Once the wires are in a motor's slot, its open mouth must be closed so that none slips out toward the rotor, and at least 5 mm of surface must lie between wire and steel. The slot runs through 60 mm of steel and is already lined for 66 mm of length, with a cuff of 3 mm past the steel at each end; inside the lining it is 4.7 mm wide at 61.5 mm from the motor's axis and widens outward by 10°. There the lining ends against the steel tooth tips, which leave a 2.8 mm mouth, and the bore begins at 60 mm. The piece goes in endways together with the coil, sees 155 °C, and is needed 720,000 times a year.

A flat strip would close the mouth but leave a short way round its edges to the steel. A U with its legs pointing into the slot lengthens that way. The legs lap the lining by 3.6 mm, and the lining runs on for another 1.9 mm to its edge, so across the slot wire and steel are 5.5 mm apart along the surface.

The round back rests on both corners of the mouth and bulges 0.4 mm into it. It stays 1.1 mm outside the bore. The legs follow the lining's 10 degree taper and end 67 mm from the axis.

The piece is die-cut from DMD, a PET laminate for 155 °C, and formed hot. I choose 0.35 mm so that it stays stiff when pushed in endways. It is 70 mm long and so stands 5 mm past the steel at each end. Over a 3 mm cuff and its 0.25 mm edge, wire and steel would be only 3.25 mm apart along the surface, 1.75 mm less than needed; over a 5 mm cuff they are 5.25 mm apart. A longer wedge alone doesn't give that, so I ask the lining's designer to lengthen the lining from 66 to 70 mm, with a cuff of 5 mm at each end. I ask the winding's designer to keep the coil's sides straight over those 5 mm, and to let the film tongues on them begin there too. The winding heads begin 9.5 mm past the steel, which leaves 4.5 mm for the sides to spread.

The model, in CadQuery:

```python
"""Slot wedge. Closes the slot from inside the liner."""

from math import cos, radians, sin, tan
import cadquery as cq

BAND_L = 54
SHEET_T, END_SHEETS = 0.5, 6
IRON_L = BAND_L + 2 * END_SHEETS * SHEET_T
SLOTS = 36
SLOT_CENTRE = 76.5
SLOT_R = 3.9
SLOT_PITCH = 360 / SLOTS
FILM_T, LINER_CUFF = 0.25, 5  # liner and wedge stand this far past the steel, for 5 mm of surface between wire and steel
WEDGE_T, WEDGE_CENTRE, WEDGE_TO = 0.35, 63.6, 67  # a U that seats on the tooth tips and laps the liner's legs by 3.6


def polar(radius, angle):
    return radius * cos(radians(angle)), radius * sin(radians(angle))


SLOT_TAPER = SLOT_PITCH / 2  # the teeth have parallel flanks


def slot_half_width(x, inset=0):
    return (x - SLOT_CENTRE) * tan(radians(SLOT_TAPER)) + (SLOT_R - inset) / cos(radians(SLOT_TAPER))


def slot_radius(centre, inset=0):
    """Of the circle about centre that touches both flanks."""
    return slot_half_width(centre, inset) * cos(radians(SLOT_TAPER))


def slot_sketch(start, inset=0, centre=SLOT_CENTRE):
    """The room of the slot that lies along X, from start to a round end about centre: the slot's bottom, or the wedge's back."""
    radius, half = slot_radius(centre, inset), slot_half_width(start, inset)
    dx, dy = polar(radius, 90 + SLOT_TAPER)
    return (
        cq.Workplane("XY")
        .moveTo(centre + dx, dy)
        .lineTo(start, half)
        .lineTo(start, -half)
        .lineTo(centre + dx, -dy)
        .threePointArc((centre + (radius if centre > start else -radius), 0), (centre + dx, dy))
        .close()
    )


LINER_L = IRON_L + 2 * LINER_CUFF

wedge = (
    slot_sketch(WEDGE_TO, FILM_T, WEDGE_CENTRE)
    .extrude(LINER_L / 2, both=True)
    .cut(slot_sketch(WEDGE_TO + 1, FILM_T + WEDGE_T, WEDGE_CENTRE).extrude(LINER_L / 2, both=True))
)

result = wedge
```
